On a microscope stage, a sliding holder pushes the specimen slide. This finger is the holder's fixed left end stop.

Datum: middle of the slide x = 0; stage plate z = 0; y rearwards.
- Slide: up to 76.2 mm long and 1 mm thick, from y = -5 to 21. The finger bears on its left end and must not scrape the plate.
- Holder: 1.2 mm high from y = 21, 2.6 mm high from y = 24.3, up to a wall face at y = 30.5. It offers one M2.5 thread at (-35.5, 26.5).
- The slide is pushed with less than 2 N, and the finger must not turn.
- Objectives, 13.8 mm across at the finger's height, come as far as (-28.5, 17.5).
- It meets immersion oil and is wiped with 70% ethanol.
- Needed: 300 a year.

Ethanol rules out a lacquered part, so I mill the finger from nickel silver, which stays bare.

It has three levels underneath. On the holder it is a plate 1.1 mm thick. It steps down over the lower sill, and in front of that a claw goes down to 0.1 mm above the stage plate. The claw thus meets 0.9 mm of the slide's edge without scraping.

The claw's inner edge lies 38.1 mm from the middle, half the longest slide. It is straight from y = 17 to the slide's rear corner and hollowed by about 0.5 mm in front of that, so the slide bears close to the claw's root, where the claw bends least.

One screw would let the finger turn. Its straight back edge, 27.6 mm long, therefore lies against the wall of the holder.

The front edge stays at y = 24.8 as far as x = -29 and only then comes forward. It just clears an objective in the corner of the travel.

The part in OpenSCAD (millimetres):

```openscad
// Left finger.

$fn = 96;

CLEAR = 2.8;  // clearance hole for an M2.5 screw
CROSS_Y = 21;
WALL_Y = 33;
WALL_T = 2.5;
LEDGE_T = 2.6;
SILL_Y = 24.3;  // the front of the ledge passes under the nose of an objective
SILL_T = 1.2;
SLIDE_L = 76.2;
FINGER_T = 1.1;
FINGER_SCREW = [35.5, 26.5];
FINGER_STEP = SILL_T + 0.1;

edge = SLIDE_L / 2;
back = WALL_Y - WALL_T;
corners = [
    [13, SILL_Y + 0.5], [29, SILL_Y + 0.5, 5], [33.5, 23], [edge, 23, 1.6],
    [edge, 17], [edge + 0.6, 6, 60], [edge, -7, 0.9], [edge + 2.2, -7.4, 0.9],
    [edge + 4.2, 6, 60], [edge + 2.5, back], [13, back]
];

function xy(c) = [c[0], c[1]];
function unit(v) = v / norm(v);

// The arc of radius r that rounds corner p between its neighbours.
function arc(before, p, after, r, steps = 16) =
    let (
        a = unit(before - p),
        b = unit(after - p),
        turn = atan2(cross(-a, b), -a * b),
        start = p + a * r * tan(abs(turn) / 2),
        centre = p + unit(a + b) * r / cos(turn / 2),
        s = start - centre
    )
    [for (i = [0 : steps])
        let (t = turn * i / steps)
        centre + [s[0] * cos(t) - s[1] * sin(t), s[0] * sin(t) + s[1] * cos(t)]];

// A polygon; a third number rounds that corner.
module outline(corners) {
    n = len(corners);
    polygon([
        for (i = [0 : n - 1])
            let (c = corners[i])
            each len(c) == 3
                ? arc(xy(corners[(i + n - 1) % n]), xy(c), xy(corners[(i + 1) % n]), c[2])
                : [c]
    ]);
}

module block(xs, ys, zs) {
    translate([xs[0], ys[0], zs[0]])
        cube([xs[1] - xs[0], ys[1] - ys[0], zs[1] - zs[0]]);
}

module hole(d, at, depth) {
    translate(at) cylinder(d = d, h = depth);
}

module finger() {
    difference() {
        translate([0, 0, 0.1])
            linear_extrude(LEDGE_T + FINGER_T - 0.1) outline(corners);
        block([-50, 50], [CROSS_Y - 0.3, WALL_Y], [0, FINGER_STEP]);
        block([-50, 50], [SILL_Y - 0.3, WALL_Y], [0, LEDGE_T]);
        hole(CLEAR, [FINGER_SCREW[0], FINGER_SCREW[1], 0], 5);
        hole(2.5, [16, 27.6, 0], 5);
    }
}

mirror([1, 0, 0]) finger();
```
